Two fuel cell stacks with their fans hang under a drone's deck between a pair of these brackets, one at each end. Datum: the stacks' end face (y = 0, stacks toward -y), the deck's underside (z = 0) and the middle of the pair (x = 0).

- End face: four M4 threads at x = ±22 and ±102, z = -79.
- Deck: 2 mm thick, three 4.5 mm holes at x = -106, 0 and 106, y = -12. Screws come from above; no hand or key reaches between deck and stacks.
- The stacks' top is at z = -53. Cooling air comes from the side and must get through to the space above them.
- A rubber buffer on a fixed post bears on the outside of each wall and stops the module's sway: at x = 65 on one bracket and -65 on the other, z = -87 to -67. The wall must be whole there.
- The hanging module weighs 5.6 kg. A 12 g landing loads one bracket with 330 N downward.
- As light as the load allows.
- 80 a year.

An angle does the job: a wall against the stacks' end face and a flange under the deck. It is laser-cut from 1.5 mm 5052-H32 and bent once, with an inside radius of 1.5 mm.

The wall is 236 mm long and 89 deep, which takes in the four M4 holes at z = -79. The flange reaches 19 mm inward over the stacks. Since nobody can hold a nut there, three M4 clinch nuts are pressed into the flange and the screws enter from above.

The flange bends most. The 330 N acts about 12.8 mm from the screw line, which makes 4.2 N·m. It comes up through the three posts that the windows leave and spreads at about 45° on its way to the screws, so only some 95 mm of the flange's 236 carry it. Less the three nut holes, that is a section modulus of 29.6 mm³ and a stress of 142 MPa, under the alloy's yield of about 190. Sheet of 1.2 mm would save a fifth of the weight, but at 221 MPa its flange would take a lasting bend in a 12 g landing. The 0.3 mm more lies on the wall's outside, where the buffers' rubber takes it up.

Two windows of 96 x 52 mm run from 14 to 66 mm below the deck. They open the space above the stacks to the side air and save weight. The three posts left have 44 x 1.5 mm of section, so the pull in them is only 5 MPa.

The part in build123d (millimetres):

```python
"""Stack bracket. y from the stacks' end plates, z from the underside of the deck, x from its middle."""

from build123d import *

ARM_Z = 585
CLEAR = {3: 3.4, 4: 4.5, 5: 5.5, 6: 6.6, 8: 9}  # ISO 273 medium
CLINCH_HOLE = 5.4
DECK, DECK_GAP = 2, 60
DECK_LOW = ARM_Z - DECK_GAP // 2
DECK_UNDER = DECK_LOW - DECK
STACK = (120, 250, 98)
STACK_X = (0, 124)
STACK_Z = 402
STACK_SCREWS = [(-40, 72), (40, 72)]
BRACKET, BRACKET_X, BRACKET_LOW, BRACKET_FLANGE, BRACKET_SCREWS = 1.5, (-56, 180), STACK_Z + 62, 19, [(x, 113) for x in (-44, 62, 168)]
STANDING = (Align.CENTER, Align.CENTER, Align.MIN)


def outline(points, plane=Plane.XY, radius=0):
    """A polygon with rounded corners; a third number gives a corner a radius of its own."""
    radii = [p[2] if len(p) > 2 else radius for p in points]
    with BuildSketch(plane) as sketch:
        Polygon(*[p[:2] for p in points], align=None)
        for size in sorted(set(radii) - {0}):
            corners = sketch.vertices()
            fillet([corners.sort_by_distance((*p[:2], 0))[0] for p, r in zip(points, radii) if r == size], size)
    return sketch.sketch


def rounded_box(length, width, radius, plane=Plane.XY, spots=((0, 0),)):
    with BuildSketch(plane) as sketch:
        with Locations(*spots):
            RectangleRounded(length, width, radius)
    return sketch.sketch


def boss(d, start, end, spots=((0, 0),), plane=Plane.XY, mode=Mode.ADD):
    with Locations(*[plane.location * Pos(u, v, min(start, end)) for u, v in spots]):
        Cylinder(d / 2, abs(end - start), align=STANDING, mode=mode)


def hole(d, start, end, spots=((0, 0),), plane=Plane.XY):
    boss(d, start, end, spots, plane, Mode.SUBTRACT)


def sheet_section(points, thickness, plane):
    """A bent strip: points run along one face with the metal on their left; each corner has its inside radius as a third number."""
    ways = [(Vector(*b[:2]) - Vector(*a[:2])).normalized() for a, b in zip(points, points[1:])]
    near, far = [], []
    for point, before, after in zip(points, [ways[0], *ways], [*ways, ways[-1]]):
        mitre = Vector(0, 0, thickness).cross(before + after) / (1 + before.dot(after))
        left = before.cross(after).Z > 0
        near.append((*point[:2], *[r + thickness * left for r in point[2:]]))
        far.append((point[0] + mitre.X, point[1] + mitre.Y, *[r + thickness * (not left) for r in point[2:]]))
    return outline(near + far[::-1], plane)


t, middle, depth = BRACKET, sum(BRACKET_X) / 2, DECK_UNDER - BRACKET_LOW
with BuildPart() as bracket:
    extrude(sheet_section([(t, -depth), (t, 0, 1.5), (-BRACKET_FLANGE, 0)], t, Plane.YZ), BRACKET_X[1] - middle, both=True)
    extrude(rounded_box(96, 52, 10, Plane.XZ, [(-56, -40), (56, -40)]), t, both=True, mode=Mode.SUBTRACT)
    hole(CLEAR[4], -t, t, [(x + u - middle, STACK_Z + z - DECK_UNDER) for x in STACK_X for u, z in STACK_SCREWS], Plane.XZ)
    hole(CLINCH_HOLE, -t, 0, [(x - middle, y - STACK[1] / 2) for x, y in BRACKET_SCREWS])

result = bracket.part
```
